This is the undriven pivot of a robot's rear arm, which swings through 130 degrees. The arm's bar is 6 mm thick and has a 5.5 mm hole for an M5 screw, put in from its inner side. With the bar's outer face as zero, the frame plate starts at 16 mm, and a ball bearing in it lies from 18 to 23 mm: 10 mm bore, inner ring 13.2 mm across. The arm is already in place when the pin goes in, so it must enter from outside through the bearing's 19 mm seat, before the bearing. If the arm jams, about 250 N lands on this pivot. One is made a year.

The pin turns with the arm and fits tightly in the bearing's inner ring, so I want a surface that stands a press fit and doesn't rust. Stainless 303 gives both and turns easily.

The body is 13 mm in diameter and 18 mm long. It passes through the 19 mm seat, bridges the gap to the bar, and its shoulder touches only the bearing's inner ring. Beyond it a 10 mm journal, 5 mm long, fills the bearing.

An M5 thread runs right through, so one tapping pass does it, and the screw from the bar's inner side pulls the body's flat end against the bar. The screw's play in its 5.5 mm hole lets the pin settle in line with the bearing before it is tightened.

A jam puts 250 N about 20.5 mm from the bar: 5.1 N m over 211 mm³ is 24 MPa. The screw must hold the joint shut with about 2.8 kN: the pin's 12 mm end face round the 5.5 mm hole has 89 mm² and 162 mm³, and 5.1 N m × 89 mm² / 162 mm³ is 2.8 kN. Tightened to 4 N m, an M5 screw gives about 4 kN.

The model, in FreeCAD:

```python
"""Rear pivot pin."""

import FreeCAD as App
import Part
from FreeCAD import Vector

PLATE = 6
EDGE = 0.5
F6800 = (19, 5, 21, 1, 13.2)
HALF_W = 362
TRACK_GAP = 62
OUTER = HALF_W - PLATE  # inboard face of the side plate beyond the frame plate, from the robot's middle
INNER = OUTER - TRACK_GAP - PLATE  # inboard face of the frame plate that holds the bearing
REAR_BAR_X = 266
PIN_D, PIN_BODY = 10, 13  # k5 seat of a 6800 bearing
REAR_PIN_L = INNER - REAR_BAR_X - F6800[1] + F6800[3]


def revolved(profile):
    """A round piece from its half section (r, z)."""
    points = [Vector(r, 0, z) for r, z in profile]
    face = Part.Face(Part.makePolygon(points + [points[0]]))
    return face.revolve(Vector(0, 0, 0), Vector(0, 0, 1), 360)


def pin_profile(length):
    return [(PIN_BODY / 2 - EDGE, 0), (PIN_BODY / 2, EDGE), (PIN_BODY / 2, length), (PIN_D / 2, length), (PIN_D / 2, length + F6800[1] - EDGE), (PIN_D / 2 - EDGE, length + F6800[1])]


length = REAR_PIN_L

result = revolved([(5 / 2, 0), *pin_profile(length), (5 / 2, length + F6800[1])])  # tapped M5 right through
Part.show(result)
```
